A hand-turned screw stands out of the end of an aluminium block. Design the part that stops it from being unscrewed completely.

- The screw's axis is 10.1 mm from the block's top edge. The end face is flat and 28.6 mm high.
- The screw has a groove with a 6 mm core, between two 9.5 mm shoulders. Screwed tight, the inner shoulder is 1.8 mm inside the end face and the outer one 5.5 mm outside it.
- The inner shoulder must be stopped at the end face. The outer one needs at least 1 mm left to move inward as the brake behind it wears.
- The part goes on after the screw is in place, and must not rub on it in normal use.
- 6-32 threads in the end face: 10 mm to each side of the axis, 4.5 mm from the top edge.
- A hand forcing the screw outward pushes with about 300 N.
- Clean room, isopropanol; 60 a year.

Since the screw is already in place, the part has to slip over the groove from the side: a flat fork. It is laser cut from 4 mm 304 sheet and tumbled, with clearance holes only.

The thickness leaves 1.5 mm to the outer shoulder for wear. The slot is 6.6 mm wide, 0.3 mm clear all round the core, and still covers 1.45 mm of the shoulder on each side.

The foot is 29 mm wide to take the two screws. The body, 17 mm wide, runs on past the axis and closes the slot. The 300 N acts 5.6 mm from the screws and tips the fork about its top edge, 4.5 mm on their other side. That edge presses with 300 x 5.6 / 4.5 = 373 N, so each screw pulls with about 340 N. Bending at the screws is 300 x 5.6 = 1,680 N mm. Beside the holes, the two halves of the foot leave 7.4 x 4 mm each, which gives 43 MPa, far below the yield of 304.

The part in build123d (millimetres):

```python
"""Lock tab. A fork on the block's end: it stands clear in the lock screw's groove and keeps the screw captive.

Drawn upside down: Y = 0 is the block's top edge, and Y runs down the end face.
"""

from build123d import *

CLEAR_D = 3.8
SHAFT_Z = 10.1
TAB_W, TAB_T, TAB_TOP, TAB_R = 17, 4, 21.8, 1
TAB_FOOT_W, TAB_FOOT_H, TAB_PITCH, TAB_SLOT = 29, 9, 20, 6.6
TAB_SCREWS = [(i * TAB_PITCH / 2, TAB_FOOT_H / 2) for i in (-1, 1)]

standing = (Align.CENTER, Align.MIN)
with BuildPart() as tab:
    with BuildSketch() as outline:
        Rectangle(TAB_W, TAB_TOP, align=standing)
        Rectangle(TAB_FOOT_W, TAB_FOOT_H, align=standing)
        Rectangle(TAB_SLOT, SHAFT_Z, align=standing, mode=Mode.SUBTRACT)
        fillet(outline.vertices() - outline.vertices().group_by(Axis.Y)[2], TAB_R)
        with Locations((0, SHAFT_Z)):
            Circle(TAB_SLOT / 2, mode=Mode.SUBTRACT)
        with Locations(*TAB_SCREWS):
            Circle(CLEAR_D / 2, mode=Mode.SUBTRACT)
    extrude(amount=TAB_T)

result = tab.part
```
